At each end of a servo motor's rotor we need a ring that stops the magnets axially and gives the balancer somewhere to put putty. Two per motor make 3,000 a year.

The datum is the end face of the rotor core, outward positive. The ring sits on a steel shaft ground to 35.05 mm. At the front end a shaft collar, 40 across, begins at 5 and the ring rests against it. The magnets lie between 66 and 73.2 mm diameter and end at the datum. A glass bandage is wound over them at 73.2 and needs 5 mm of support beyond their ends. The ring must not lead flux from pole to pole. It turns at 3,000 rpm and gets to 120 °C; it must stay tight on the shaft without any key or screw.

Steel here would short the magnets' ends, so the ring is 6061 aluminium. It is round all over, so it is turned from tube and parted off.

The collar sets the hub at 5 thick. Outside, the ring matches the magnets at 73.2, which carries the bandage straight across. A rim reaches out to 9 and is 64 across inside. Putty pressed into that 4 mm deep tray is held from outside by the rim as the rotor spins.

Aluminium grows away from the steel shaft: over 35 mm and 100 K by 0.04. I bore it 0.075 under the shaft, so 0.035 of grip is left at 120 °C. Chamfers of 0.5 on both edges of the bore start it straight.

The model, in FreeCAD:

```python
"""End plate. Locates the magnets, carries the bandage's edge and, inside its rim, the balancing putty."""

import FreeCAD as App
import Part
from FreeCAD import Vector

LEAD_IN = 0.5
SHRINK_GRIP = 0.05  # rotor core, H7 on a ground seat
END_PLATE_GRIP = 0.075  # aluminium on steel: 0.035 is left at 120 C
CORE_SEAT_D = 35
CORE_D = 66
MAGNET_T = 3.6
MAGNET_D = CORE_D + 2 * MAGNET_T
END_PLATE_T, END_PLATE_L, END_PLATE_RIM_D = 5, 9, 64


def half_section(*corners):
    """Face of a turned piece from corners (diameter, z); a third number chamfers that corner."""
    points = [Vector(d / 2, 0, z) for d, z, *_ in corners]
    outline = []
    for i, corner in enumerate(corners):
        point = points[i]
        if len(corner) == 3:
            size = corner[2]
            for neighbour in (points[i - 1], points[(i + 1) % len(points)]):
                outline.append(point + (neighbour - point).normalize() * size)
        else:
            outline.append(point)
    return Part.Face(Part.makePolygon(outline + outline[:1]))


CORE_SEAT = CORE_SEAT_D + SHRINK_GRIP
END_PLATE_BORE = CORE_SEAT - END_PLATE_GRIP

plate = half_section(
    (END_PLATE_BORE, 0, LEAD_IN), (MAGNET_D, 0), (MAGNET_D, END_PLATE_L, LEAD_IN), (END_PLATE_RIM_D, END_PLATE_L),
    (END_PLATE_RIM_D, END_PLATE_T), (END_PLATE_BORE, END_PLATE_T, LEAD_IN),
).revolve(Vector(0, 0, 0), Vector(0, 0, 1), 360)

result = plate
Part.show(result)
```
